This cover closes the rod end of an oil cylinder, feeds oil in and traps it to slow the last of the outward stroke. Measure from the tube's front end face and the cylinder's axis.

- Tube: bore 40 H8, outside 45, bevelled 2 mm deep inside. The piston's 24 mm stop face lands 8 mm inside it, led by a 19.9 h7 sleeve 16 mm long.
- Gland cartridge: Ø35.95 with an O-ring, its inner end 22.1 mm ahead. Its holding plate bears 34 mm ahead.
- Four M6 tie rods on a 37 mm square. The body must stay clamped with that plate off.
- G 1/4 port to ISO 1179-1, on top.
- Throttle and check valve, both M10 × 1. The needle's cone (Ø3.2 to 1.6) lies 13.7 to 10.7 mm from the axis, the 6 mm ball's centre 14.2 mm.
- M5 bleed screw; air collects at the top.

Trapped oil may reach 9 MPa. We need 2,000 a year.

The cover has to seal, locate and throttle on one axis, so it is turned from 50 mm square C45 bar, then drilled and tapped from its sides.

A 39.95 mm spigot, 8 mm long, centres the tube and is the piston's stop. Its O-ring groove sits 4.8 mm in, past the tube's bevel. The sleeve enters a 20 H7 bore, 11 mm long, which opens into a 22 mm chamber under the port. With the bore shut, oil leaves by a 2 mm way to the needle and returns by a 3 mm way from the check valve. Both ways lie 14 mm off the axis, so the 24 mm stop face can't cover them.

The tie-rod holes are 6.6 mm for 24 mm, then M6 for the last 10 mm, which keeps the body clamped with the plate off. The gland's 36 mm pilot has a 1.5 mm lead-in for its O-ring. A slanted 2 mm way takes air from near the top of the bore to the bleed screw.

The model, in CadQuery:

```python
"""Front cover 40."""

from math import radians, sqrt, tan
import cadquery as cq

# What changes with the bore
BORE = 40  # H8, honed
TUBE = 45  # outside
COVER = 50  # side of the square
TIE_SQUARE = 37
GLAND_PILOT = 36
SLEEVE = 20  # front cushion bore
CHAMBER = 22  # under the front port

FRONT = 44
RETAINER = 10  # as thick as the flange that may take its place
SPIGOT = 8
SLIP = 0.05  # spigots, gland, bush, needle, wear strip
EDGE = 0.5
LEAD_IN, LEAD_DROP = 1.5, 0.6  # about 20 degrees, where a seal passes
TAP_LEAD = 3  # pitches that a tap's tip runs past the full thread
DRILL_POINT = 118
CORD_DEPTH, CORD_WIDTH = 1.6, 2.7  # the groove that squeezes the tube's O-ring
CORNER = 3
TIE_HOLE = 6.6
PORT_AT = 11  # port and valves, from the face that bears on the tube
PORT_D = 13.157
PORT_MOUTH = 13.4
PORT_SKIM = 0.2  # the whole port side is faced, for the fitting's seal (ISO 1179-1 asks for 20 across)
TUBE_RING_AT = 4.8  # middle of the spigot's groove, well inside the tube's lead-in
LAND = 11  # length of the cushion bore
VALVE_D, VALVE_PITCH, VALVE_LENGTH = 10, 1, 8  # for the check plug and for the needle's guide
VALVE_RECESS, SEAT_DEPTH = 14, 13
VALVE_CORE = VALVE_D - VALVE_PITCH
GUIDE_RECESS, NEEDLE_SEAT, NEEDLE_WAY = 0.5, 2.5, 2
CHECK_RECESS, CHECK_SEAT, CHECK_WAY = 3.5, 4, 3
WAY_UNDER, WAY_SHORT = 11, 3  # the oil ways from the spigot's face: under the cover's side; they end this far short of the valve's axis, clear of its seat
BLEED_D, BLEED_LENGTH = 5, 8
BLEED_CORE, BLEED_CORE_DEPTH = 4.2, 10.5
BLEED_WAY, BLEED_WAY_DEPTH = 2, 16.5
BLEED_AT, BLEED_UNDER = 7, 8  # from the face that bears on the tube; under the upper tie rod
AIR_WAY, AIR_WAY_UNDER, AIR_WAY_ASIDE = 2, 15.5, 9.5  # it meets the bleed hole this far under the cover's side, and slants this far across to the top of the bore
AIR_MOUTH, AIR_MOUTH_IN = 3, 3.2  # the dimple that it starts from: across, and its middle inside the bore's radius
GLAND = 22
TIE_D = 6
TIE_TAP = 10  # they screw into the front cover, so the body stays clamped while the front nuts are off
GUIDE_SHANK = 7
COPPER_THICK = 1
GUIDE_AT = COPPER_THICK - GUIDE_RECESS


def tap_depth(length, pitch):
    """Of the tap's tip, for the thread's length to be full."""
    return round(length + TAP_LEAD * pitch, 1)


def point_length(d, angle=DRILL_POINT):
    """How far a drill's tip runs ahead of its full diameter."""
    return d / 2 / tan(radians(angle / 2))


side = COVER / 2
face, floor = RETAINER - FRONT, GLAND - FRONT
bleed_height = TIE_SQUARE / 2 - BLEED_UNDER

# The covers' square, with round corners and chamfered ends
cover = (
    cq.Workplane("YZ")
    .rect(COVER, COVER)
    .extrude(face)
    .edges("|X")
    .fillet(CORNER)
    .faces("<X or >X")
    .edges()
    .chamfer(EDGE)
)

# the port's sealing face
cover = cover.cut(
    cq.Workplane("XY", origin=(0, 0, side - PORT_SKIM)).box(3 * COVER, 3 * COVER, COVER, centered=(True, True, False))
)

# spigot
ring_groove = (
    cq.Workplane("YZ", origin=(TUBE_RING_AT - CORD_WIDTH / 2, 0, 0))
    .circle(TUBE / 2)
    .circle(BORE / 2 - CORD_DEPTH)
    .extrude(CORD_WIDTH)
)
spigot = (
    cq.Workplane("YZ")
    .circle((BORE - SLIP) / 2)
    .extrude(SPIGOT)
    .faces(">X")
    .edges()
    .chamfer(EDGE)
    .cut(ring_groove)
)
cover = cover.union(spigot)

# G 1/4
cover = (
    cover.copyWorkplane(cq.Workplane("XY", origin=(-PORT_AT, 0, side - PORT_SKIM)))
    .pushPoints([(0, 0)])
    .cskHole(PORT_D, PORT_MOUTH, 90, depth=side)
)

# the cushion's throttle, and the check valve that lets the oil in past it
for mouth, recess, length, seat in (
    (cq.Workplane("ZX", origin=(-PORT_AT, side, 0)), GUIDE_RECESS, GUIDE_SHANK - GUIDE_AT, NEEDLE_SEAT),
    (cq.Workplane("YX", origin=(-PORT_AT, 0, -side)), CHECK_RECESS, VALVE_LENGTH, CHECK_SEAT),
):
    cover = (
        cover.copyWorkplane(mouth)
        .pushPoints([(0, 0)])
        .cboreHole(VALVE_D, VALVE_RECESS, recess, depth=tap_depth(length, VALVE_PITCH))
        .pushPoints([(0, 0)])
        .hole(VALVE_CORE, SEAT_DEPTH)
        .pushPoints([(0, 0)])
        .hole(seat, side)
    )

# oil ways
oil_ways = (
    cq.Workplane("YZ", origin=(SPIGOT, 0, 0))
    .moveTo(side - WAY_UNDER, 0)
    .circle(NEEDLE_WAY / 2)
    .moveTo(0, WAY_UNDER - side)
    .circle(CHECK_WAY / 2)
    .extrude(-(SPIGOT + PORT_AT - WAY_SHORT))
)
cover = cover.cut(oil_ways)

# bleed hole
bleed = (
    cq.Workplane("XY", origin=(-BLEED_AT, side, bleed_height))
    .polyline([
        (0, 0),
        (BLEED_D / 2, 0),
        (BLEED_D / 2, -BLEED_LENGTH),
        (BLEED_CORE / 2, -BLEED_LENGTH),
        (BLEED_CORE / 2, -BLEED_CORE_DEPTH),
        (BLEED_WAY / 2, -BLEED_CORE_DEPTH - point_length(BLEED_CORE - BLEED_WAY)),
        (BLEED_WAY / 2, -BLEED_WAY_DEPTH),
        (0, -BLEED_WAY_DEPTH - point_length(BLEED_WAY)),
    ])
    .close()
    .revolve(360, (0, 0), (0, 1))
)
cover = cover.cut(bleed)

# air way: from the top of the spigot's face to the bleed hole. It passes under the O-ring and beside the port.
air_y = side - AIR_WAY_UNDER
air_top = sqrt((BORE / 2 - AIR_MOUTH_IN) ** 2 - (air_y - AIR_WAY_ASIDE) ** 2)
air_in = cq.Vector(SPIGOT, air_y - AIR_WAY_ASIDE, round(air_top, 1))
air_out = cq.Vector(-BLEED_AT, air_y, bleed_height)
air_mouth = (
    cq.Workplane("XY", origin=air_in.toTuple())
    .polyline([(0, 0), (0, AIR_MOUTH / 2), (-AIR_MOUTH / 2, 0)])
    .close()
    .revolve(360, (0, 0), (1, 0))
)
air_way = cq.Solid.makeCylinder(AIR_WAY / 2, (air_out - air_in).Length, air_in, air_out - air_in)
cover = cover.cut(air_mouth).cut(cq.Workplane(obj=air_way))

# threads for the tie rods, and their clearance holes
for d, end in ((TIE_HOLE, face + TIE_TAP), (TIE_D, face)):
    cover = cover.cut(
        cq.Workplane("YZ").rarray(TIE_SQUARE, TIE_SQUARE, 2, 2).circle(d / 2).extrude(end)
    )

# gland pilot with its lead-in, port chamber and cushion bore
bores = (
    cq.Workplane("XY")
    .polyline([
        (face, 0),
        (face, GLAND_PILOT / 2 + LEAD_DROP),
        (face + LEAD_IN, GLAND_PILOT / 2),
        (floor, GLAND_PILOT / 2),
        (floor, CHAMBER / 2),
        (SPIGOT - LAND, CHAMBER / 2),
        (SPIGOT - LAND, SLEEVE / 2),
        (SPIGOT - EDGE, SLEEVE / 2),
        (SPIGOT, SLEEVE / 2 + EDGE),
        (SPIGOT, 0),
    ])
    .close()
    .revolve(360, (0, 0), (1, 0))
)
result = cover.cut(bores)
```
